- Surrounds the propeller of a small underwater thruster, guides its flow and carries the whole unit. 1,800 a year.
- Datum: propeller axis; z toward the inlet, zero at mid-duct.
- Propeller: 83.2 mm across, blades within z −12 to 6, running both ways.
- Motor carrier: four arms at 0, 90, 180 and 270°, with end lugs 6 wide out to radius 44.3, z 13 to 23. It enters from the inlet; its radial M2.5 threads are at z 18.
- Tail fairing: two fins at 90 and 270°, lugs 6 wide out to radius 43.3, up to z −17. It enters from the outlet; radial M2.5 threads at z −21.5.
- Mount: a flat seat at radius 52 on the 0° side. Four M3 screws on a 16 × 16 square reach 5 mm past it.
- Thrust 64 N either way; sun, sea water and knocks.

At 1,800 a year this ring is worth a mould. ASA is chosen because it stands sunlight and water. The outside parts at its widest, z 21, and the bore at its throat, z 8. Both taper away from there, so the two mould halves draw along the axis and one slide forms the foot.

The throat is 85 mm across, which leaves the blades about 1 mm. A rounded bell opens to 90 mm at the inlet. The wall is about 4 mm at the throat and 2.4 at the outlet.

Notches 6.2 mm wide, open to each end, let carrier and fairing slide in and keep them from turning. Six countersunk holes take their screws flush. They lie across the mould's draw, so they are drilled and countersunk after moulding.

At the foot, 64 N × 52 mm over a 16 mm pitch pulls 104 N on each of two screws. The load reverses with the thrust, which would wear threads cut in plastic, so four bosses take M3 metal inserts. The foot is hollow with 2.6 mm walls, and two gussets spread its load round the ring.

The part in CadQuery (millimetres):

```python
"""Duct."""

import math
import cadquery as cq

CLEAR = {2: 2.4, 2.5: 2.9, 3: 3.4, 4: 4.5, 5: 5.5}  # ISO 273 clearance holes
DUCT_END, DUCT_R, DUCT_WIDEST = 26, 47, 21
THROAT_R, THROAT_Z, BELL_Z, BELL_R, SHOULDER_R = 42.5, 8, 14, 45, 20
OUTLET_BORE_R, OUTLET_R, LIP_BORE_R, LIP_R = 43, 45.4, 45, 46.2
FOOT_R, FOOT_H, FOOT_PITCH, FOOT_BOSS_D, FOOT_RIB = 52, 20, 16, 8, 2.6
GUSSET_Y = 12.5  # two ribs spread the foot's load round the duct
INSERT_D, INSERT_L = 4, 5
DRAFT = 0.7
LUG_W, LUG_L, LUG_PLAY = 6, 8.5, 0.2
ARM_SEAT_R = 44.3
ARM_SCREW_R = 46.7
ARM_SCREW_Z = 18
FIN_SEAT_R, FIN_SCREW_R, FIN_SCREW_Z, FIN_TOP = 43.3, 45.3, -21.5, -17
ARM_ANGLES, FIN_ANGLES = (0, 90, 180, 270), (90, 270)
BASE_Z0 = 13


def polar(r, angle, z=0):
    return (r * math.cos(math.radians(angle)), r * math.sin(math.radians(angle)), z)


def foot_block(sketch, taper):
    """The sketch's outline drawn from the foot's face back to the duct, narrowing by the taper."""
    face_wire = sketch.reset().faces().val().outerWire()
    grow = -FOOT_H * math.tan(math.radians(taper))
    root_wire = face_wire.offset2D(grow, "intersection")[0].translate(cq.Vector(0, 0, -FOOT_H))
    block = cq.Solid.makeLoft([face_wire, root_wire])
    return cq.Workplane(obj=block.moved(cq.Plane.named("YZ", (FOOT_R, 0, 0)).location))


def lug(seat_r, z, height, angle):
    """A drafted pocket for a lug, widening away from z."""
    grow = 2 * abs(height) * math.tan(math.radians(DRAFT))
    width = LUG_W + LUG_PLAY
    return (
        cq.Workplane("XY", origin=(seat_r - LUG_L / 2, 0, z))
        .rect(LUG_L, width)
        .workplane(offset=height)
        .rect(LUG_L + grow, width + grow)
        .loft(combine=True)
        .rotate((0, 0, 0), (0, 0, 1), angle)
    )


FOOT_HOLES = [(y, z) for y in (-FOOT_PITCH / 2, FOOT_PITCH / 2) for z in (-FOOT_PITCH / 2, FOOT_PITCH / 2)]
DUCT_SCREWS = [(ARM_SCREW_R, a, ARM_SCREW_Z) for a in ARM_ANGLES] + [(FIN_SCREW_R, a, FIN_SCREW_Z) for a in FIN_ANGLES]
DUCT_SINK_D = 5.6


def duct_moulding():
    foot_plan = (
        cq.Sketch()
        .rect(FOOT_PITCH + FOOT_RIB, FOOT_PITCH + FOOT_RIB)
        .push([(0, FOOT_PITCH / 2), (0, -FOOT_PITCH / 2)])
        .rect(2 * (GUSSET_Y + FOOT_H), FOOT_RIB)
        .reset()
        .push(FOOT_HOLES)
        .circle(FOOT_BOSS_D / 2)
        .reset()
        .clean()
    )
    gusset = [(FOOT_R, GUSSET_Y), (FOOT_R - FOOT_H, GUSSET_Y + FOOT_H - 0.5)]
    gussets = (
        cq.Workplane("XY")
        .polyline([*gusset, *[(x, -y) for x, y in reversed(gusset)]])
        .close()
        .extrude(DUCT_END, both=True)
    )
    pocket_plan = (
        cq.Sketch()
        .rect(FOOT_PITCH - FOOT_RIB, FOOT_PITCH - FOOT_RIB)
        .push(FOOT_HOLES)
        .circle(FOOT_BOSS_D / 2, mode="s")
        .reset()
        .clean()
    )
    bore = cq.Workplane("XY").circle(OUTLET_BORE_R + 1).extrude(DUCT_END, both=True)
    foot = foot_block(foot_plan, -1).intersect(gussets).cut(foot_block(pocket_plan, 1)).cut(bore)

    duct = (
        cq.Workplane("XZ")
        .moveTo(THROAT_R + 0.2, BELL_Z)
        .lineTo(THROAT_R, THROAT_Z)
        .lineTo(OUTLET_BORE_R, -DUCT_END + 0.2)
        .lineTo(OUTLET_BORE_R + 0.2, -DUCT_END)
        .lineTo(OUTLET_R - 0.5, -DUCT_END)
        .lineTo(OUTLET_R, -DUCT_END + 0.5)
        .lineTo(DUCT_R, DUCT_WIDEST)
        .radiusArc((LIP_R, DUCT_END - 0.5), -SHOULDER_R)
        .sagittaArc((LIP_BORE_R, DUCT_END - 0.5), -0.45)
        .radiusArc((THROAT_R + 0.2, BELL_Z), -BELL_R)
        .close()
        .revolve(360, (0, 0, 0), (0, 1, 0))
    )
    body = foot.union(duct)
    for angle in ARM_ANGLES:
        body = body.cut(lug(ARM_SEAT_R, BASE_Z0, DUCT_END - BASE_Z0, angle))
    for angle in FIN_ANGLES:
        body = body.cut(lug(FIN_SEAT_R, FIN_TOP, -DUCT_END - FIN_TOP, angle))
    return (
        body.copyWorkplane(cq.Workplane("YZ", origin=(FOOT_R, 0, 0)))
        .pushPoints(FOOT_HOLES)
        .hole(INSERT_D, INSERT_L + 1)
    )


part = duct_moulding()
for r, angle, z in DUCT_SCREWS:
    outside = cq.Plane(origin=polar(r + 1, angle, z), xDir=(0, 0, 1), normal=polar(1, angle))
    part = (
        part.copyWorkplane(cq.Workplane(outside))
        .pushPoints([(0, 0)])
        .cskHole(CLEAR[2.5], DUCT_SINK_D + 2, 90, depth=6)
    )

result = part
```
